- Left end of a desk-top audio interface: its feet, its strap anchor and the cover over the case's end.
- Datum: product's middle (x right, y back), table z 0; millimetres.
- Case end: reaches x -63, y ±31.5, z 8.5–44.2. The joint to cover runs through (x,z) (-51,8.5), (-51.4,34), (-61.1,44.2).
- Case screw: 2.9, from below at (-52,10.5). Floor recessed to z 10.4: there to x -48.1, elsewhere to -57.8.
- End wall: inner face x -61.2; a notch 13 wide at y 0 has its bottom at z 41.9.
- Socket: 21.6 across, x -46, z 26; its 2.9 screw at x -55.5, z 36 can clamp the frame to an ear at y -31.8.
- Finger access to two sliders: y 2.5 and 18.5, z 32.5.
- Webbing 50x1.5 passes under the case.
- Pads: 4 across, 0.5 thick.
- Pull: 30 N outward, at top or strap.
- Slides on from the left; 30,000 a year.

A strap slot and a finger opening both face outward, so I mould the frame in ABS and draw it along x; the tool's two halves then form both without slides. The tongue's screw hole runs across that draw and needs one. The window is 58 x 30.7 mm and the slot 58.5 x 4 mm.

At the top, a 12 mm wide hook rides over the end wall's notch and drops 0.7 mm behind it. Its barb hangs below the window's upper edge, so the outer tool half can reach through the window and form its back.

Below, a tongue 7 x 1.9 mm lies in the floor's recess and takes the case screw. It roots in a shelf that runs across the frame. The bar under the strap slot bends under the pull: taken as 3 x 7 mm over 58.5 mm, it sees 18 MPa, still under half of ABS's yield.

The front cheek is cut away around the socket, with an open slot for its screw.

The part in FreeCAD (millimetres):

```python
"""Left frame."""

import math
import FreeCAD as App
import Part
from FreeCAD import Vector

HALF_WIDTH = 64.5
HEIGHT = 46
WALL = 2
DRAFT = 1
PLAY, FLOAT = 0.1, 0.3  # between mouldings, and between a moulding and what the boards place
LEAN = math.tan(math.radians(DRAFT))
BELLY = 8.5
FRONT_SEAM = 26
REAR_SEAM = 20.5
CORNER_R = 6.5
CHEEK_X, CHEEK_Z, CHEEK_R, RIDGE_X = 51.4, 34, 8, 61.1  # the line on which shells and frames meet
END_X = 63
END_TOP = 44.2
FRAME_HALF, FRAME_ROOT, FRAME_EDGE_R, FRAME_BLEND, FOOT_R = 33.9, 51, 2.3, 0.7, 5.5
PAD = 0.5
PAD_X = 60.2
FOOT_LINE = [(55.8, 1.6), (58.2, 0.1)]
WINDOW_HALF, WINDOW_Z, WINDOW_R = 29, (11.3, 42), 4
STRAP_W, STRAP_H, STRAP_Z = 58.5, 4, 6
TONGUE_W, TONGUE_T, TONGUE_TIP, TONGUE_DRAFT = 7, 1.9, 48.3, 0.6
SHELF_X = 58
COLUMNS = [(-52, 10.5), (52, 10.5), (52, -21.5)]
HOOK_W, HOOK_TIP, HOOK_BARB = 12, 59.9, 0.7  # holds a frame's top behind the end wall
SCREW_CLEAR = 3.2
HEAD_ROOM = 6
COMBO_PITCH = 23.6
COMBO_D = 21.6
COMBO_X = [-46 + k * COMBO_PITCH for k in range(4)]
EARS = [(-9.5, 10), (9.5, -10)]
EAR_Y = -31.8
FAR = 100  # reach of a cut that runs right out

PLANES = {
    "XY": App.Rotation(),
    "XZ": App.Rotation(Vector(1, 0, 0), 90),  # normal to -y
    "YZ": App.Rotation(Vector(1, 1, 1), 120),  # normal to +x
}


def outline(*corners):
    """A flat figure through corners (u, v), or (u, v, radius) where they are rounded."""
    points = [Vector(c[0], c[1], 0) for c in corners]
    turns = []
    for k, (u, v, *radius) in enumerate(corners):
        corner = points[k]
        if not radius:
            turns.append((corner, corner, None))
            continue
        r = radius[0]
        before = (points[k - 1] - corner).normalize()
        after = (points[(k + 1) % len(points)] - corner).normalize()
        half = before.getAngle(after) / 2
        start, end = corner + before * (r / math.tan(half)), corner + after * (r / math.tan(half))
        middle = corner + (before + after).normalize() * (r / math.sin(half) - r)
        turns.append((start, end, Part.Arc(start, middle, end).toShape()))
    edges = []
    for k, (start, end, arc) in enumerate(turns):
        edges.append(Part.LineSegment(turns[k - 1][1], start).toShape())
        if arc:
            edges.append(arc)
    return edges


def slot(u, v, length, height):
    """A flat slot with round ends, centred on (u, v)."""
    r = height / 2
    left, right = u - length / 2 + r, u + length / 2 - r
    a, b, c, d = Vector(left, v - r, 0), Vector(right, v - r, 0), Vector(right, v + r, 0), Vector(left, v + r, 0)
    return [
        Part.LineSegment(a, b).toShape(),
        Part.Arc(b, Vector(right + r, v, 0), c).toShape(),
        Part.LineSegment(c, d).toShape(),
        Part.Arc(d, Vector(left - r, v, 0), a).toShape(),
    ]


def place(solid, plane, offset):
    """Move a solid from the ground onto that plane, offset along its normal."""
    turn = PLANES[plane]
    solid.Placement = App.Placement(turn.multVec(Vector(0, 0, offset)), turn)
    return solid


def extruded(plane, edges, offset, depth):
    """The figure on that plane, extruded along its normal."""
    return place(Part.Face(Part.Wire(edges)).extrude(Vector(0, 0, depth)), plane, offset)


def drafted(x, corners, depth, draft):
    """A rectangle of corners (y, z) or (y, z, radius), counterclockwise, that narrows from x along +x."""
    inset = depth * math.tan(math.radians(draft))
    mid_y, mid_z = sum(c[0] for c in corners) / 4, sum(c[1] for c in corners) / 4
    inner = [
        (y - math.copysign(inset, y - mid_y), z - math.copysign(inset, z - mid_z), *[r - inset for r in radius])
        for y, z, *radius in corners
    ]
    root = outline(*corners)
    tip = [edge.translated(Vector(0, 0, depth)) for edge in outline(*inner)]
    faces = [Part.Face(Part.Wire(root)), Part.Face(Part.Wire(tip))]
    for low, high in zip(root, tip):
        a, b = [vertex.Point for vertex in low.Vertexes]
        c, d = [vertex.Point for vertex in high.Vertexes]
        if isinstance(low.Curve, Part.Circle):
            faces.append(Part.LineSegment(a, c).toShape().revolve(low.Curve.Center, Vector(0, 0, 1), 90))
        else:
            faces.append(Part.Face(Part.makePolygon([a, b, d, c, a])))
    return place(Part.makeSolid(Part.makeShell(faces)), "YZ", x)


def prism(plane, corners, half):
    """The outline on that plane, extruded to both sides."""
    return extruded(plane, outline(*corners), -half, 2 * half)


def fillet_at(shape, point, radius):
    """Round the edge nearest to the point, and those that run on smoothly from it."""
    edge = min(shape.Edges, key=lambda e: e.CenterOfMass.distanceToPoint(point))
    return shape.makeFillet(radius, [edge])


def cheek_line(gap=0):
    """Where the right frame meets the shells, from the belly to the ridge."""
    return [(CHEEK_X + gap - LEAN * (CHEEK_Z - BELLY), BELLY), (CHEEK_X + gap, CHEEK_Z - gap / 2, CHEEK_R), (RIDGE_X + gap, END_TOP - gap / 2)]


def tongue(y):
    """The left frame's tongue that lies in the belly under the column at y."""
    left, right, top = y - TONGUE_W / 2, y + TONGUE_W / 2, BELLY + TONGUE_T
    return drafted(
        -END_X - 0.5,
        [(left, BELLY), (right, BELLY), (right, top), (left, top)],
        END_X + 0.5 - TONGUE_TIP,
        TONGUE_DRAFT,
    )


def shelf(half):
    """The right frame's shelf, which lies under the floor's end level with its tongues."""
    root, tip, top = END_X + 0.5, SHELF_X, BELLY + TONGUE_T
    low, less = STRAP_Z + STRAP_H / 2 + 0.05, (root - tip) * math.tan(math.radians(TONGUE_DRAFT))
    return prism("XZ", [(root, low), (root, top), (tip, top - less), (tip, low + less)], half)


def foot_line():
    """A frame's inner edge, from under its foot to over its top."""
    (heel, toe), (belly, cheek, ridge) = FOOT_LINE, cheek_line(PLAY)
    return [(toe[0], -FAR), toe, (*heel, 3), (*belly, 1), cheek, (*ridge, 1), (RIDGE_X + PLAY, FAR)]


def frame_pocket():
    """The room in the right frame for the shells' end, and the strap's way under it."""
    inner, top, low = FRAME_HALF - WALL, END_TOP + 0.35, BELLY - 0.25
    strap, bottom = STRAP_W / 2 + 0.25, STRAP_Z - STRAP_H / 2 - 0.25
    room_r, strap_r = CORNER_R - WALL, STRAP_H / 2 + 0.2
    depth = END_X + 0.05 - FRAME_ROOT
    room = drafted(FRAME_ROOT, [(-inner, low), (inner, low), (inner, top, room_r), (-inner, top, room_r)], depth, DRAFT)
    # the strap's way reaches up into the room
    way = drafted(
        FRAME_ROOT,
        [(-strap, bottom, strap_r), (strap, bottom, strap_r), (strap, WINDOW_Z[0]), (-strap, WINDOW_Z[0])],
        depth,
        DRAFT,
    )
    return room.fuse(way).removeSplitter()


def frame_hook():
    """It rides over the end wall's notch as the frame's top bar bows, and drops behind the wall."""
    root, under = END_X + 0.5, WINDOW_Z[1]
    barb, half = under - PLAY - HOOK_BARB, HOOK_W / 2
    hook = prism("XZ", [(root, under), (RIDGE_X, under), (RIDGE_X, barb), (RIDGE_X - 0.25, barb), (HOOK_TIP, under), (HOOK_TIP, under + 0.2),
                        (RIDGE_X + 0.2, under + 1.6), (root, under + 1.7)], FAR)
    return hook.common(prism("XY", [(root, -half), (root, half), (HOOK_TIP, half - 0.2), (HOOK_TIP, 0.2 - half)], FAR))


def frame_blank():
    """The right frame, without tongues."""
    top, bottom = HEIGHT + LEAN * (RIDGE_X - FRAME_ROOT), PAD - LEAN * (PAD_X - FRAME_ROOT)
    frame = drafted(
        FRAME_ROOT,
        [(-FRAME_HALF, bottom, FOOT_R), (FRAME_HALF, bottom, FOOT_R), (FRAME_HALF, top, CORNER_R), (-FRAME_HALF, top, CORNER_R)],
        HALF_WIDTH - FRAME_ROOT,
        DRAFT,
    )
    sill, lintel = WINDOW_Z
    window = extruded(
        "YZ",
        outline((-WINDOW_HALF, sill, WINDOW_R), (WINDOW_HALF, sill, WINDOW_R), (WINDOW_HALF, lintel, WINDOW_R), (-WINDOW_HALF, lintel, WINDOW_R)),
        END_X - 0.5,
        FAR,
    )
    strap = extruded("YZ", slot(0, STRAP_Z, STRAP_W, STRAP_H), END_X - 0.5, FAR)
    frame = frame.cut(window).cut(strap)
    # the rims of the outer face, the window and the strap's slot
    for z, radius in ((PAD, FRAME_EDGE_R), (WINDOW_Z[1], 1.2), (STRAP_Z + STRAP_H / 2, 0.8)):
        frame = fillet_at(frame, Vector(HALF_WIDTH, 0, z), radius)
    frame = frame.cut(prism("XZ", [(0, -FAR), *foot_line(), (0, FAR)], FAR))
    frame = fillet_at(frame, Vector(CHEEK_X, FRAME_HALF, REAR_SEAM), FRAME_BLEND)
    frame = frame.cut(frame_pocket())
    return frame.fuse(frame_hook()).fuse(shelf(FRAME_HALF - 1)).removeSplitter()


def frame_notches():
    """The left frame's cheek clears the first socket and its upper screw."""
    x, z = COMBO_X[0] + EARS[0][0], FRONT_SEAM + EARS[0][1]
    y = EAR_Y + 0.5
    socket = Part.makeCylinder(COMBO_D / 2 + FLOAT, FAR, Vector(COMBO_X[0], y, FRONT_SEAM), Vector(0, -1, 0))
    screw = extruded("XZ", slot(x + 4, z, 8 + SCREW_CLEAR, SCREW_CLEAR), -y, FAR)
    return socket.fuse(screw)


frame = frame_blank().mirror(Vector(0, 0, 0), Vector(1, 0, 0))
for x, y in COLUMNS:
    if x < 0:
        seat = Vector(x, y, BELLY - 1)
        frame = (
            frame.fuse(tongue(y))
            .removeSplitter()
            .cut(Part.makeCylinder(SCREW_CLEAR / 2, TONGUE_T + 2, seat))
            .cut(Part.makeCylinder(HEAD_ROOM / 2, BELLY, seat, Vector(0, 0, -1)))
        )

result = frame.cut(frame_notches()).removeSplitter()
Part.show(result)
```
